Please design the right-hand end of a countertop drinks machine, 100 a year. It closes the body, ties its sheets together and gives one of two carriers a handhold; the machine weighs up to 34 kg, so 170 N per end, and its weight acts near y = 30.

Datum: y rearward from the front panel's face, z up from the counter, inner face flat. M5 threads meet that face at (y, z) = (−80, 13.5), (62, 13.5), (110, 13.5), (13, 115), (13, 205), (13, 295), (45, 344.5) and (105, 344.5). Two rails end on it with M5 threads at y = −62.5 and −14.5, z = 63 and 79; their spacing is already pinned and must not be disturbed. A Ø10 buffer is glued on at (−38.5, 88).

While the machine is carried, the space inside is free for 40 mm above z = 130, between y = −95 and 0; below that the glass carriage may stand. Stay within y −105 to 137, z 0 to 360, and 12 mm outward. Guests touch it, and it gets splashed.

One flat plate can do all of this, so I cut it by laser from 8 mm aluminium 6061-T6 and powder coat it. It covers y −100 to 132 and z 2 to 358, clear of the wet counter.

The handhold is a 76 × 216 mm window in front of the panel, where the space inside is free from 10 mm above the window's lower edge. The bar above it is 22 mm high: 170 × 76 / 4 over 8 × 22² / 6 gives 5 MPa. Outline and window are chamfered 0.5 mm on both faces for the hand.

The window alone does not carry the machine level: its middle, y = −39, is 69 mm in front of the weight, so 170 N tips the machine backward with 12 N m at each end. A hand under the rear can't help: the plate's bottom edge is 2 mm off the counter, and would crush fingers when the machine is set down. Each carrier must instead press the heel of the other hand rearward against the plate's front edge near z = 60, some 260 mm below the grip, where it takes 12 / 0.26 = 46 N, while the hand in the window pulls forward as hard. Nobody would guess that, so a printed polyester label, 90 × 60 mm, with an adhesive for powder coat, is stuck on the outer face behind the window, centred on (72, 230) and clear of the screw heads. It shows where both hands go and reads: "Two carriers. One hand in the window. Press the heel of the other hand back against the front edge, low down." The left end needs the same label mirrored, which I ask of that end's designer.

The eight body screws are countersunk; an M5 head takes about 3 of the 8 mm and lies flush. The four rail holes are Ø6 and plain, so the screws clamp the rails where their pins have set them. The area round (−38.5, 88) stays solid for the buffer. The upper front corner has a 15 mm radius, the other corners 3 mm.

CAD program (CadQuery, mm):

```python
"""Right end plate."""

import cadquery as cq

CLEAR = {3: 3.4, 4: 4.5, 5: 5.5}  # clearance holes
WIDE = {3: 4, 4: 5.5, 5: 6}  # wider clearance holes, here for the rail screws
SINK = 2.24  # ISO 10642 head over thread
END_T = 8
FRONT, BACK, DECK = -100, 132, 358
END_BOTTOM, END_R = 2, 15
END_BREAK = 0.5
WINDOW_Y, WINDOW_Z, WINDOW_R = (-77, -1), (120, 336), 8
BASE_END_SCREWS = [(y, 13.5) for y in (-80, 62, 110)]
PANEL_END_SCREWS = [(13, z) for z in (115, 205, 295)]
DECK_END_SCREWS = [(y, 344.5) for y in (45, 105)]
RAIL_YS = (-62.5, -14.5)
RAIL_SCREW_ZS = (63, 79)
RAIL_SCREWS = [(y, z) for y in RAIL_YS for z in RAIL_SCREW_ZS]
END_SCREWS = BASE_END_SCREWS + PANEL_END_SCREWS + DECK_END_SCREWS


def middle(span):
    return (span[0] + span[1]) / 2


def length(span):
    return abs(span[1] - span[0])


def make_end_plate_blank():
    """The inner face is x = 0; the window is the carrying handle."""
    window = (
        cq.Workplane("YZ")
        .center(middle(WINDOW_Y), middle(WINDOW_Z))
        .rect(length(WINDOW_Y), length(WINDOW_Z))
        .extrude(END_T)
        .edges("|X")
        .fillet(WINDOW_R)
    )
    return (
        cq.Workplane("YZ")
        .moveTo(FRONT, END_BOTTOM)
        .rect(BACK - FRONT, DECK - END_BOTTOM, centered=False)
        .extrude(END_T)
        .edges("|X and <Y and >Z")
        .fillet(END_R)
        .edges("|X and (>Y or <Z)")
        .fillet(3)
        .cut(window)
    )


plate = (
    make_end_plate_blank()
    .faces("|X")
    .edges()
    .chamfer(END_BREAK)
    .copyWorkplane(cq.Workplane("YZ", origin=(END_T, 0, 0)))
    .pushPoints(END_SCREWS)
    .cskHole(CLEAR[5], SINK * 5, 90)
    .copyWorkplane(cq.Workplane("YZ", origin=(END_T, 0, 0)))
    .pushPoints(RAIL_SCREWS)
    .hole(WIDE[5])  # these leave the rails at their pinned gauge
)

# After the powder coat, a printed label 90 x 60 goes on the outer face, centred on y = 72, z = 230: it shows the two-handed hold
result = plate
```
